A mower's cutting height is set by a hand lever on a level shaft, and this part holds the lever at six settings. Take the shaft's centre as datum. A spring plunger with a 6 mm pin sits on the lever at radius 115; the pin stands 6 mm out of the lever's flat face and must find its place at +2.8, -2.6, -7.8, -13.0, -18.2 and -23.5 degrees from level. The only support is an aluminium frame tube, 30 wide, whose underside lies 69 above the datum and whose middle is 80 out from it. A 400 N pull at the grip, with the deck's weight, puts 1,250 N on the pin along its arc. The frame is welded; dust and wet grass are normal. 150 a year.

Everything hangs from one strip of tube 30 mm wide, so I make a plate that fills that width at the top and widens downward round an arc of holes. It is laser-cut from 8 mm aluminium and welded to the tube.

The lowest hole is the worst. There 1,250 N acts about 69 mm from the middle of the weld, which is 86 N·m. On a 30 x 8 section, 1,200 mm³, that gives 72 MPa, which aluminium softened by welding still bears.

The six holes are 6.6 mm for the 6 mm pin, so it drops in with some dirt about. They lie 10.5 apart and leave 3.9 mm between them. I drill them after welding, in a jig that pivots in the shaft's own bearings, because weld distortion would otherwise shift the whole row. With 1.5 mm between lever and plate, the pin enters 4.5 mm.

The model, in CadQuery:

```python
"""Height plate. About the lift shaft; one hole for each cutting height."""

import math
import cadquery as cq

LEVELS = (-30, -20, -10, 0, 10, 20)
FRAME_Z = 409
SIDE_AT = 265
SHELF_T = 8
FORK_X = 185
FORK_Z = 340
LIFT_ARM = 110
LIFT_EYE = (76, 240)
LIFT_RISE = 5  # the arms lie level in the middle of the stroke
INDEX_R = 115
INDEX_DROP = 13
INDEX_HOLE = 6.6


def sin(degrees):
    return math.sin(math.radians(degrees))


def cos(degrees):
    return math.cos(math.radians(degrees))


def polar(r, degrees):
    return r * cos(degrees), r * sin(degrees)


def web(*wheels):
    """The outline of a lever or bracket, drawn anticlockwise round the (x, y, radius) circles at its corners."""
    heading = []
    for (x0, y0, r0), (x1, y1, r1) in zip(wheels, wheels[1:] + wheels[:1]):
        apart = math.hypot(x1 - x0, y1 - y0)
        heading.append(math.degrees(math.atan2(y1 - y0, x1 - x0) - math.asin((r1 - r0) / apart)))
    outline = cq.Workplane("XY")
    for k, (x, y, r) in enumerate(wheels):
        start, wrap = heading[k - 1] - 90, (heading[k] - heading[k - 1]) % 360
        arc = [(x + r * cos(start + wrap * f), y + r * sin(start + wrap * f)) for f in (0, 0.5, 1)]
        outline = outline.lineTo(*arc[0]) if k else outline.moveTo(*arc[0])
        outline = outline.threePointArc(arc[1], arc[2])
    return outline.close()


def arm_angle(level):
    """Of the lift arms over the level, with the deck so far from where it is drawn."""
    reach, rise = FORK_X - LIFT_EYE[0], FORK_Z - LIFT_EYE[1] - level
    apart = math.hypot(reach, rise)
    return math.degrees(math.acos((LIFT_ARM ** 2 + apart ** 2 - LIFT_LINK ** 2) / (2 * LIFT_ARM * apart)) - math.atan2(rise, reach))


LIFT_LINK = FORK_Z - LIFT_EYE[1] + LIFT_RISE
ARM_TILT = arm_angle(0)
INDEX_HOLES = [polar(INDEX_R, -INDEX_DROP - arm_angle(level) + ARM_TILT) for level in LEVELS]

first, last, top = -INDEX_DROP - arm_angle(LEVELS[0]) + ARM_TILT, -INDEX_DROP - arm_angle(LEVELS[-1]) + ARM_TILT, FRAME_Z - FORK_Z
plate = (
    web((*polar(INDEX_R, last - 2), 14), (*polar(INDEX_R - 2, first), 12), (SIDE_AT - FORK_X + 5, top, 10), (SIDE_AT - FORK_X - 5, top, 10))
    .extrude(SHELF_T)
    .cut(cq.Workplane("XY").center(0, top + 20).rect(400, 40).extrude(SHELF_T))
    .faces(">Z")
    .workplane(origin=(0, 0, 0))
    .pushPoints(INDEX_HOLES)
    .hole(INDEX_HOLE)
)

result = plate
```
